Pan and tilt of a camera head each use a worm drive. One bracket, 400 a year, holds worm, motor and encoder reader to a flat wall.

Datum: the wheel's axis is z, its mid-plane z 0.
- Wheel: 63 mm across. Wall: z -31, with 4.5 mm holes at (±12, -46) and (±12, -86), and 4 mm dowels standing 8 mm proud at (-28, -38) and (16, -66). On the pan's wall a bearing hub, 66 mm across and 8 mm high, stands round the wheel's axis.
- Worm: along x at y -38, shoulders at x ±23.5. At -x a 22 x 11 mm bearing takes thrust both ways, under a cap with M3 screws 30 apart; at +x a flanged bearing, 19 x 6, flange 22 x 1.5, must float.
- Motor: NEMA 17, at y -77.5; it must slide to tension a belt beyond x 28.
- Reader: two M3 screws at (25, -30) and (25, -46), z 20.
- Earth: the pan's bracket carries the head's earth lug, on an M4 screw at (-28, -72), beside the motor.
- The worm must be adjustable toward the wheel, to 0.06 degrees of play.
- Thrust: 1.3 kN either way. Sealed, dry, sometimes hot.

Both worm bearings must line up, so I mill the bracket from one block of 6061 and bore their seats in line. A bolted-up frame would lose that.

An 8 mm sole carries two lugs, and a 67 mm round cut clears the wheel by 2 mm and the pan's hub by 0.5 mm. The thrust lug is 13.3 mm thick. Its 2.5 mm shoulder sees 1,300/(π x 22 x 2.5) = 7.5 MPa. The seat is 10.8 mm deep, so the 11 mm bearing stands 0.2 mm proud and the cap clamps its ring even when hot aluminium lets go. At the other end a 19.02 mm bore lets the bearing slide, with 0.5 mm free under its flange.

The bracket swings on the dowel at (-28, -38). The other dowel stands in a 6 mm hole, and an M4 jack screw bears on it. Both levers are 28 mm, so the worm moves toward the wheel as far as the screw advances. Four M4 screws then lock the sole; thrust 31 mm above the wall puts about 430 N on the worst.

The motor's lug is 6 mm thick, with slots that give 1.6 mm of belt travel.

CAD program (FreeCAD, mm):

```python
"""Worm bracket."""

import FreeCAD as App
import Part
from FreeCAD import Vector

PITCH = {2: 0.4, 2.5: 0.45, 3: 0.5, 4: 0.7, 5: 0.8, 6: 1.0, 8: 1.25, 10: 1.5}
CLEAR = {2: 2.4, 2.5: 2.9, 3: 3.4, 4: 4.5, 5: 5.5, 6: 6.6, 8: 9}
DOWEL_SLIP = 4.02


def both(*spots):
    """The spots and their mirror images across the first axis."""
    return [(u, way * v) for u, v in spots for way in (1, -1)]


def corners(u, v):
    return both((u, v), (-u, v))


TEETH = 60
MODULE = 1
WORM_D = 16
WHEEL_D = 63
WHEEL_R = MODULE * TEETH / 2
WORM_Y, BELT_SPAN, DRIVE_FOOT, LUG_IN, LUG_OUT, LUG_TOP = -WHEEL_R - WORM_D / 2, 39.5, 31, 22, 28, 20  # belt 140-2GT
STEPPER_Y = WORM_Y - BELT_SPAN
DRIVE_SCREWS, STEPPER_SCREWS, READER_SCREWS = [(x, y) for x in (-12, 12) for y in (-46, -86)], corners(15.5, 15.5), [(25, -30), (25, -46)]  # NEMA 17
DRIVE_SOLE, STEPPER_PILOT, BELT_SLOT = 8, 22.5, (-0.3, 1.3)  # the motor slides in slots to tension the belt
DRIVE_PIVOT = (-28, WORM_Y)
DRIVE_JACK = (16, -66)
JACK_HOLE = 6
THRUST_D, THRUST_W, THRUST_SHOULDER, RETAINER_SCREWS = 22, 11, 2.5, both((0, 15))  # double-row bearing 30/8
THRUST_PROUD = 0.2
FLANGE_ROOM_D, FLANGE_ROOM = 23, 0.5  # under the flange of the worm's other bearing, which floats both ways
DRIVE_EARTH = (-28, -72)


def drill(d, start, end, spots=((0, 0),), axis="Z"):
    """Round holes along Z at (x, y) spots, or along X at (y, z) spots."""
    low, length = min(start, end), abs(end - start)
    if axis == "X":
        return [Part.makeCylinder(d / 2, length, Vector(low, u, v), Vector(1, 0, 0)) for u, v in spots]
    return [Part.makeCylinder(d / 2, length, Vector(u, v, low)) for u, v in spots]


def tap(size, mouth, end, spots=((0, 0),), axis="Z"):
    """Blind tapped holes, drilled three pitches deeper than the thread."""
    tip = end + 3 * PITCH[size] * (1 if end > mouth else -1)
    return drill(size, mouth, end, spots, axis) + drill(size - PITCH[size], end, tip, spots, axis)


def block(xs, ys, zs):
    return Part.makeBox(abs(xs[1] - xs[0]), abs(ys[1] - ys[0]), abs(zs[1] - zs[0]), Vector(min(xs), min(ys), min(zs)))


def prism(points, start, end):
    outline = Part.makePolygon([Vector(x, y, start) for x, y in [*points, points[0]]])
    return Part.Face(outline).extrude(Vector(0, 0, end - start))


def slot(d, y, z):
    """A belt slot through the motor's lug, along Y."""
    r, x = d / 2, LUG_IN
    y0, y1 = y + BELT_SLOT[0], y + BELT_SLOT[1]
    a, b, c, e = Vector(x, y0, z - r), Vector(x, y1, z - r), Vector(x, y1, z + r), Vector(x, y0, z + r)
    outline = Part.Wire([
        Part.LineSegment(a, b).toShape(),
        Part.Arc(b, Vector(x, y1 + r, z), c).toShape(),
        Part.LineSegment(c, e).toShape(),
        Part.Arc(e, Vector(x, y0 - r, z), a).toShape(),
    ])
    return Part.Face(outline).extrude(Vector(LUG_OUT - LUG_IN, 0, 0))


WORM_BORE = 19.02
WORM_SEAT = LUG_OUT - 4.5
THRUST_OUT = WORM_SEAT + THRUST_W
THRUST_FACE = THRUST_OUT - THRUST_PROUD

near, far, sole = WORM_Y + 15, STEPPER_Y - 19.5, DRIVE_SOLE - DRIVE_FOOT
bracket = prism([(LUG_OUT, far), (LUG_OUT, near), (-THRUST_FACE, near), (-THRUST_FACE, far + 15), (15 - THRUST_FACE, far)], -DRIVE_FOOT, sole)
bracket = bracket.fuse(block((LUG_IN, LUG_OUT), (far, near), (-DRIVE_FOOT, LUG_TOP)))
bracket = bracket.fuse(block((-THRUST_FACE, THRUST_SHOULDER - WORM_SEAT), (WORM_Y - 17, near), (-DRIVE_FOOT, LUG_TOP)))  # takes the worm's thrust, both ways
bracket = bracket.removeSplitter()

holes = drill(WHEEL_D + 4, -DRIVE_FOOT, LUG_TOP)
holes += drill(WORM_BORE, -THRUST_FACE, LUG_OUT, [(WORM_Y, 0)], "X")  # bearing F698, free to slide
holes += drill(FLANGE_ROOM_D, LUG_OUT - FLANGE_ROOM, LUG_OUT, [(WORM_Y, 0)], "X")
holes += drill(THRUST_D - 0.01, -THRUST_FACE, -WORM_SEAT, [(WORM_Y, 0)], "X")
holes += tap(3, -THRUST_FACE, 7 - THRUST_FACE, [(WORM_Y + y, z) for y, z in RETAINER_SCREWS], "X")
holes += drill(DOWEL_SLIP, -DRIVE_FOOT, sole + 2, [DRIVE_PIVOT])
holes += drill(JACK_HOLE, -DRIVE_FOOT, sole, [DRIVE_JACK])
holes += drill(4, DRIVE_JACK[0], LUG_OUT, [(DRIVE_JACK[1], sole - DRIVE_SOLE / 2)], "X")
holes.append(slot(STEPPER_PILOT, STEPPER_Y, 0))
holes += [slot(CLEAR[3], STEPPER_Y + y, z) for y, z in STEPPER_SCREWS]
holes += drill(4, -DRIVE_FOOT, sole, [*DRIVE_SCREWS, DRIVE_EARTH])
holes += tap(3, LUG_TOP, LUG_TOP - 7, READER_SCREWS)
for hole in holes:
    bracket = bracket.cut(hole)

result = bracket.removeSplitter()
Part.show(result)
```
